- Foot of a shelf robot: carries turning reducer, end stop and plugs.
- Datum: turning axis at the shelf's top, x to the rear.
- Shelf: twelve M24 on an 800 mm circle, 37.5°, 52.5° and 62.5° to each side of x, front and rear; four 45 mm guide sleeves, 12 high, at 45°. Room: x −500 to 800, 950 wide.
- Reducer: 330 mm rim at height 152; M16 threads face down on a 270 mm circle, six each round 30°, 150° and 270°, 12° apart. Its rotating case comes down to height 161.
- A 110 mm cable sleeve enters from below; its 160 mm flange takes four M6 on a 140 mm circle.
- Reducer's drain: M20 × 1.5 from below, 100 mm from the axis at 310°.
- Stop pin, 50 thick: tilts 22° each way on a 40 mm axle along y, 140 long, at x 30, y −345, z 52. The axle takes 570 kN, mostly upward.
- Plug plate, 620 × 118, faces rearward at x 600, centred 84 up; four M6 at y ±298, 30 above and below its middle.
- Box lid, 186 × 740: four M6, sloping 5° down to the rear, its middle at x 548, height 179.5.
- Rubber damper, 50 square, with one M6: on top at x 392, height 150.
- Loads: 35 kN m overturning, 11.6 kN m turning.
- Hosed down; 400 a year.

One piece has to join a round reducer seat, four groups of bolts, a pocket and a box. That is a casting, and 400 a year suits sand moulds. Ductile iron takes the stop's blow without cracking.

- **Bolts:** 35 kN m on twelve bolts pulls the outer ones with about 4 × 35 / (12 × 0.8) = 15 kN. The feet are 58 thick, with spot faces.
- **Middle:** the neck has a 34 mm floor between the reducer's seat and the screw heads. The underside is hollow, with 20 mm walls and five ribs of 18.
- **Stop:** the pocket narrows to 62 at the axle, so iron grips the axle on both sides of the pin. The shorter grip is 36 long. Half of 570 kN on 40 × 36 is 198 MPa, which the iron bears. The pin levers on the pocket's floor and pulls the axle mostly upward, where the iron over this grip is 20 thick for 25 of its length and 8 for the other 11. Half of 570 kN on 2 × (20 × 25 + 8 × 11) = 1176 mm² is 242 MPa of shear; ductile iron of 400 MPa breaks at about 360, so it holds. Without a drain, the hose would leave water in the pocket 49 deep, round pin and axle. So a 12 mm hole runs along y, from the outer side into the pocket, at x −70 and height 17. Its lower edge lies 1 below the pocket's floor, so that the pocket empties, and it is clear of where the pin bears on that floor.
- **Plugs:** a porch at the rear shelters them from the hose. Behind it is a box with a tunnel to the middle.

Sole, spot faces, guide seats, reducer seat and the bores for sleeve and axle are machined; the outer walls have 1.2° of draft.

CAD program (CadQuery, mm):

```python
"""Base."""

import math
import cadquery as cq

STOCK, DRAFT = 3, 1.2  # left on cast faces that are machined; degrees on walls that a pattern draws
LEAD_IN = 1
MARK = (20, 4, 3)  # cast ribs on both links of an axis, in line at its zero: long, wide, high
PITCH = {3: 0.5, 4: 0.7, 5: 0.8, 6: 1, 8: 1.25, 10: 1.5, 12: 1.75, 16: 2, 20: 2.5, 24: 3}
CLEARANCE = {3: 3.4, 4: 4.5, 5: 5.5, 6: 6.6, 8: 9, 10: 11, 12: 13.5, 16: 17.5, 24: 25}
DRILL_POINT = 140
BASE_FRONT, BASE_REAR, BASE_HALF = -425, 711, 416
BASE_OUTLINE = [(BASE_FRONT, 0, 0), (-418, -150, 300), (-350, -325, 260), (-190, -BASE_HALF, 60), (400, -BASE_HALF, 0)]
BASE_SKIN = [(0, -STOCK), (620, -STOCK), (620, 68), (400, 86, 200), (236, 116, 30), (222, 134, 8), (200.6, 138, 10), (200, 160 + STOCK), (0, 160 + STOCK)]
BASE_WALL, BASE_TOP, BASE_SEAT, BASE_CEILING = 20, 160, 152, 118
BASE_ROOM = [(0, -10), (620, -10), (620, 46), (400, 66), (215, 98), (174, 100), (158, BASE_CEILING - STOCK), (0, BASE_CEILING - STOCK)]
BASE_RIBS = [20, 90, 160, 200, 340]  # degrees
ANCHOR_CIRCLE, ANCHOR_ANGLES, ANCHOR_D, ANCHOR_SPOT, ANCHOR_PAD = 800, (37.5, 52.5, 62.5), 30, 48, 58  # M24 into the platform
GUIDE_ANGLE, GUIDE_D, GUIDE_SEAT = 45, 18, (45, 14)  # the seats in the sole take the platform's guide sleeves
BASE_RELIEF, BASE_MARK_AT = (330, 24, 6), (0, -228)  # under the side walls, between the feet: long, deep, high
BASE_BOSSES = [(325, -150, 108, 44, 16), (20, 280, 116, 22, 8)]  # x, y, top, across, thread
BASE_SIDE_HOLES = {"-y": [(600, 35)], "+y": [(20, 50), (520, 114)]}
BASE_CLIP_AT = (250, 37)
BASE_CLIP_Z = 78
DRAIN_1 = (100, 310)
BOX_SIDE = [(372, -STOCK), (655, -STOCK), (BASE_REAR, 160, 14), (BASE_REAR - 12, 166, 0), (440, 189, 16), (372, 66)]  # x, z
BOX_WALL_X, BOX_WINDOW = 600, (560, 84)
LID_MIDDLE, LID_SLOPE, LID_SIZE, LID_T = (548, 179.5), 5, (186, 740), 2
PLATE_Z = 84
EARTH_AT, EARTH_Z, EARTH_WASHER, BOX_FLOOR = (500, -260), 140, (6.4, 11, 0.7), 14  # a post with a bare spot face
STOP_PIVOT = (30, 52)
STOP_Y = -345
STOP_AXLE = (40, 140)
STOP_POCKET = (240, 84)
STOP_FLOOR = 12
STOP_THROAT = (62, 80)
STOP_DRAIN, STOP_DRAIN_D = (-70, 17), 12  # x, z; its lower edge lies 1 below the pocket's floor
DAMPER_GRIP = 5
BASE_DAMPER_X, BASE_DAMPER_Z = 392, 150
REDUCER_1_CARRIER = 330
SLEEVE_D = 110
SLEEVE_FLANGE_T = 8


def spot(axis, level, at=(0, 0)):
    return {"x": (level, at[0], at[1]), "y": (at[0], level, at[1]), "z": (at[0], at[1], level)}[axis[-1]]


def on(way, level, spots=((0, 0),)):
    """A location at each spot of a face that looks along way ("+x", "-y", ...)."""
    normal = spot(way, -1 if way[0] == "-" else 1)
    x_dir = (0, 1, 0) if way[-1] == "x" else (1, 0, 0)
    return [cq.Location(cq.Plane(spot(way, level, at), x_dir, normal)) for at in spots]


def polar(radius, angle):
    return (radius * math.cos(math.radians(angle)), radius * math.sin(math.radians(angle)))


def ring(d, count, start=0.0):
    return [polar(d / 2, start + 360 * k / count) for k in range(count)]


def corners(w, h):
    return [(i * w / 2, j * h / 2) for i, j in ((-1, -1), (1, -1), (1, 1), (-1, 1))]


def outline(workplane, points):
    """Draws a polygon of corners (u, v) or (u, v, radius)."""
    path = workplane
    for before, here, after in zip(points[-1:] + points[:-1], points, points[1:] + points[:1]):
        p, radius = cq.Vector(*here[:2]), here[2] if len(here) > 2 else 0
        start = end = middle = p
        if radius:
            a, b = (cq.Vector(*before[:2]) - p).normalized(), (cq.Vector(*after[:2]) - p).normalized()
            half = a.getAngle(b) / 2
            start, end = p + a * (radius / math.tan(half)), p + b * (radius / math.tan(half))
            middle = p + (a + b).normalized() * (radius * (1 / math.sin(half) - 1))
        path = path.moveTo(start.x, start.y) if path is workplane else path.lineTo(start.x, start.y)
        if radius:
            path = path.threePointArc((middle.x, middle.y), (end.x, end.y))
    return path.close()


def oblong(workplane, w, h, radius=0):
    return outline(workplane, [(*p, radius) for p in corners(w, h)])


def turned(profile):
    """A profile of (radius, level) corners revolved about Z."""
    return outline(cq.Workplane("XZ"), profile).revolve(360, (0, 0, 0), (0, 1, 0))


def boss(foot, top, d, at=(0, 0), edge=3):
    """A cast boss with draft and a rounded rim."""
    return turned([(0, foot), (d / 2 + abs(top - foot) / 20, foot), (d / 2, top, edge), (0, top)]).translate((*at, 0))


def placed(tool, places):
    """Copies of a solid at other places."""
    return cq.Workplane().newObject([tool.val().moved(place) for place in places])


def face(places, d):
    """Round faces from which the stock is milled."""
    return placed(cq.Workplane().circle(d / 2).extrude(STOCK + 1), places)


def seat(floors, d, height):
    """Round seats or bores with a lead-in, from their floors outward."""
    r = d / 2
    return placed(turned([(0, 0), (r, 0), (r, height - LEAD_IN), (r + LEAD_IN, height), (0, height)]), floors)


def drilled(mouths, d, depth):
    """Flat-ended or through holes from their mouths inward."""
    return placed(cq.Workplane(origin=(0, 0, -depth)).circle(d / 2).extrude(depth + STOCK), mouths)


def tapped(mouths, d, depth):
    """Blind tapped holes, drilled three pitches deeper."""
    r, core = d / 2, round((d - PITCH[d]) * 20) / 40
    end = -depth - 3 * PITCH[d]
    point = core / math.tan(math.radians(DRILL_POINT / 2))
    return placed(turned([(0, STOCK), (r, STOCK), (r, -depth), (core, -depth), (core, end), (0, end - point)]), mouths)


def screwed(mouths, d, length, grip):
    """Tapped holes for socket cap screws, whose heads bear `grip` above the mouths."""
    return tapped(mouths, d, math.ceil(length - grip + 2 * PITCH[d]))


LID = cq.Location((LID_MIDDLE[0], 0, LID_MIDDLE[1]), (0, 1, 0), LID_SLOPE)
FOOT_SPOTS = [polar(135, middle + offset) for middle in (30, 150, 270) for offset in (-30, -18, -6, 6, 18, 30)]
ANCHOR_SPOTS = [(i * x, j * y) for x, y in (polar(ANCHOR_CIRCLE / 2, a) for a in ANCHOR_ANGLES) for i in (-1, 1) for j in (-1, 1)]
GUIDE_SPOTS = ring(ANCHOR_CIRCLE, 4, GUIDE_ANGLE)
GROUPS = [(i, j) for i in (-1, 1) for j in (-1, 1)]


def anchor_group(level, i, j, radius):
    ends = [polar(r, a) for r, a in ((ANCHOR_CIRCLE / 2, ANCHOR_ANGLES[0]), (470, ANCHOR_ANGLES[0] + 7), (480, ANCHOR_ANGLES[2] + 3), (ANCHOR_CIRCLE / 2, ANCHOR_ANGLES[2]))]
    return cq.Workplane(origin=(0, 0, level)).polyline([(i * x, j * y) for x, y in ends][:: i * j]).close().offset2D(radius)


def base_plan(level, inset=0):
    half = [(x * (1 + inset / BASE_FRONT) if x < 0 else x, y * (1 - inset / BASE_HALF), r) for x, y, r in BASE_OUTLINE[1:]]
    return outline(cq.Workplane(origin=(0, 0, level)), [(BASE_FRONT + inset - 2, 0, 1500), *half, *[(x, -y, r) for x, y, r in half[::-1]]])


# Room under the base
room = turned(BASE_ROOM).intersect(base_plan(-10, BASE_WALL).extrude(210))
for i, j in GROUPS:
    room = room.cut(anchor_group(-20, i, j, 58).extrude(220))
room = room.cut(oblong(cq.Workplane(origin=(STOP_PIVOT[0], STOP_Y - 10, -20)), STOP_POCKET[0] + 36, STOP_POCKET[1] + 84, 20).extrude(220))
for angle in BASE_RIBS:
    room = room.cut(cq.Workplane(origin=(335, 0, 10)).rect(290, 18).extrude(190).rotate((0, 0, 0), (0, 0, 1), angle))
room = room.cut(boss(110, BASE_CLIP_Z, 30, BASE_CLIP_AT))

# Outside of the connection box
box = (
    outline(cq.Workplane("XZ", origin=(0, BASE_HALF + 1, 0)), BOX_SIDE)
    .extrude(2 * BASE_HALF + 2)
    .intersect(cq.Workplane(origin=(0, 0, -STOCK)).rect(2000, 2 * BASE_HALF).extrude(200 + STOCK, taper=DRAFT))
)
box = box.edges().filter(lambda e: abs(e.Center().y) > 400 and e.Center().z > 0).fillet(9)


def on_rim(edge):
    middle = edge.positionAt(0.5)
    return 70 < middle.z < 100 and math.hypot(middle.x, middle.y) > 405 and middle.x < 410


# Casting
base = turned(BASE_SKIN).intersect(base_plan(-STOCK).extrude(200 + STOCK, taper=DRAFT))
base = base.edges().filter(on_rim).fillet(9)
base = (
    base.union(box)
    .union(
        oblong(cq.Workplane(origin=(BASE_DAMPER_X + 20, 0, 60)), 126, 130, 30)
        .extrude(BASE_DAMPER_Z - 60, taper=8)
        .edges(">Z").fillet(8)
    )
    .union(
        outline(cq.Workplane("XZ", origin=(0, STOP_Y + 60, 0)), [(-105, 20), (165, 20), (165, 70), (150, 92, 8), (-92, 92, 8), (-105, 70)])
        .extrude(STOP_Y + 60 + BASE_HALF + 0.5)
        .edges("<Y").fillet(6)
    )
)
for x, y, top, d, _ in BASE_BOSSES:
    base = base.union(boss(top - 23, top, d, (x, y)))
base = base.union(
    oblong(cq.Workplane(origin=(*BASE_MARK_AT, 110)), 24, 28, 4).extrude(46, taper=DRAFT).edges(">Z").fillet(2)
).union(
    oblong(cq.Workplane(origin=(0, BASE_MARK_AT[1] - 11, 110)), MARK[1] + 2, 12, 2).extrude(42, taper=DRAFT)
)
for i, j in GROUPS:
    base = base.cut(anchor_group(ANCHOR_PAD + STOCK, i, j, 42).extrude(140 - ANCHOR_PAD - STOCK, taper=-14).edges("<Z").fillet(6))
base = (
    base.cut(room)
    .cut(oblong(cq.Workplane(origin=(STOP_PIVOT[0], STOP_Y, STOP_THROAT[1])), *STOP_POCKET, 12).extrude(130 - STOP_THROAT[1]))
    .cut(oblong(cq.Workplane(origin=(STOP_PIVOT[0], STOP_Y, STOP_FLOOR)), STOP_POCKET[0], STOP_THROAT[0], 12).extrude(130 - STOP_FLOOR))
)
for y in (BASE_HALF + 2, BASE_RELIEF[1] - BASE_HALF):
    base = base.cut(oblong(cq.Workplane("XZ", origin=(STOP_PIVOT[0], y, -10)), BASE_RELIEF[0], 2 * BASE_RELIEF[2] + 20, 12).extrude(BASE_RELIEF[1] + 2))
base = base.cut(cq.Workplane(origin=(0, 0, -2 * STOCK)).pushPoints(ANCHOR_SPOTS).circle(ANCHOR_D / 2).extrude(ANCHOR_PAD + 4 * STOCK))

# Connection box: a room under the lid, a tunnel to the middle, and a porch for the plugs
base = (
    base.cut(oblong(cq.Workplane(origin=(BOX_WALL_X - 78, 0, BOX_FLOOR)), 128, 2 * BASE_HALF - 36, 20).extrude(158 - BOX_FLOOR))
    .cut(oblong(cq.Workplane(cq.Plane(LID * cq.Location((-24, 0, -40)))), LID_SIZE[0] - 80, LID_SIZE[1] - 60, 14).extrude(50))
    .cut(oblong(cq.Workplane(cq.Plane(LID)), LID_SIZE[0] + 6, LID_SIZE[1] + 6, 14).extrude(10))
    .cut(oblong(cq.Workplane("YZ", origin=(330, 0, 28)), 200, 76, 20).extrude(150))
    .cut(
        oblong(cq.Workplane(origin=(BASE_DAMPER_X + 18, 0, 40)), 68, 80, 20)
        .extrude(BASE_DAMPER_Z - 76, taper=DRAFT)
        .edges(">Z").fillet(8)
    )
)
for j in (-1, 1):
    base = base.cut(outline(cq.Workplane("YZ", origin=(396, 0, 0)), [(j * 120, -10), (j * 396, -10), (j * 396, 76, 20), (j * 120, 76, 20)]).extrude(48))
base = (
    base.cut(oblong(cq.Workplane("YZ", origin=(BOX_WALL_X, 0, PLATE_Z - 2)), 2 * BASE_HALF - 40, 132, 14).extrude(BASE_REAR + 10 - BOX_WALL_X))
    .cut(oblong(cq.Workplane("YZ", origin=(BOX_WALL_X - 30, 0, PLATE_Z)), *BOX_WINDOW, 14).extrude(31))
    .union(boss(BOX_FLOOR - 2, EARTH_Z + STOCK, 22, EARTH_AT, 0))
)

# Guide holes and sole
base = base.cut(drilled(on("+z", ANCHOR_PAD + STOCK, GUIDE_SPOTS), GUIDE_D, ANCHOR_PAD + 3 * STOCK))
base = base.cut(cq.Workplane(origin=((BASE_FRONT + 660) / 2, 0, 0)).rect(670 - BASE_FRONT, 2 * BASE_HALF + 10).extrude(-STOCK - 1))

# Face for the screw heads, reducer screws, oil port M20 x 1.5, cable clip and sleeve screws
base = (
    base.cut(face(on("-z", BASE_CEILING), 300))
    .cut(drilled(on("-z", BASE_CEILING, FOOT_SPOTS), CLEARANCE[16], BASE_SEAT - BASE_CEILING + STOCK))
    .cut(drilled(on("-z", BASE_CEILING, [polar(*DRAIN_1)]), 20, BASE_SEAT - BASE_CEILING + STOCK))
    .cut(screwed(on("-z", BASE_CLIP_Z, [BASE_CLIP_AT]), 10, 16, 2))
    .cut(screwed(on("-z", BASE_CEILING, ring(140, 4, 45)), 6, 20, SLEEVE_FLANGE_T))
)

# Top of the neck, reducer seat, sleeve bore and spot faces
base = (
    base.cut(face(on("+z", BASE_TOP), 404))
    .cut(seat(on("+z", BASE_SEAT), REDUCER_1_CARRIER, BASE_TOP - BASE_SEAT))
    .cut(seat(on("+z", BASE_CEILING - STOCK), SLEEVE_D, BASE_SEAT - BASE_CEILING + STOCK))
    .cut(face(on("+z", ANCHOR_PAD, ANCHOR_SPOTS), ANCHOR_SPOT))
)

# Damper, lid and plate screws
lid_mouths = [LID * mouth for mouth in on("+z", 0, corners(LID_SIZE[0] - 24, LID_SIZE[1] - 30))]
plate_spots = [(y, PLATE_Z + z) for y in (-298, 298) for z in (-30, 30)]
base = (
    base.cut(screwed(on("+z", BASE_DAMPER_Z, [(BASE_DAMPER_X, 0)]), 6, 16, DAMPER_GRIP))
    .cut(screwed(lid_mouths, 6, 12, LID_T))
    .cut(drilled(on("+x", BOX_WALL_X, plate_spots), 6, 16))
)

# Stop axle, pocket drain and earth points
base = (
    base.cut(drilled(on("-y", -BASE_HALF, [STOP_PIVOT]), STOP_AXLE[0], STOP_AXLE[1] + 8))
    .cut(drilled(on("-y", -BASE_HALF, [STOP_DRAIN]), STOP_DRAIN_D, BASE_HALF + STOP_Y - STOP_THROAT[0] / 2 + STOCK))
    .cut(tapped(on("-y", -BASE_HALF, [(STOP_PIVOT[0] + 42, STOP_PIVOT[1] + 10)]), 8, 14))
    .cut(drilled(on("+z", EARTH_Z + STOCK, [EARTH_AT]), 25, STOCK))
    .cut(screwed(on("+z", EARTH_Z, [EARTH_AT]), 6, 12, 1 + EARTH_WASHER[2]))
)

# Bracket holes
for x, y, top, _, d in BASE_BOSSES:
    base = base.cut(tapped(on("+z", top, [(x, y)]), d, d))
for way, side in (("-y", -1), ("+y", 1)):
    for x, z in BASE_SIDE_HOLES[way]:
        level = side * round(BASE_HALF - z * math.tan(math.radians(DRAFT)))
        base = base.cut(tapped(on(way, level, [(x, z)]), 8, 10))

# Guide seats
base = base.cut(seat(on("-z", GUIDE_SEAT[1], GUIDE_SPOTS), *GUIDE_SEAT))

result = base
```
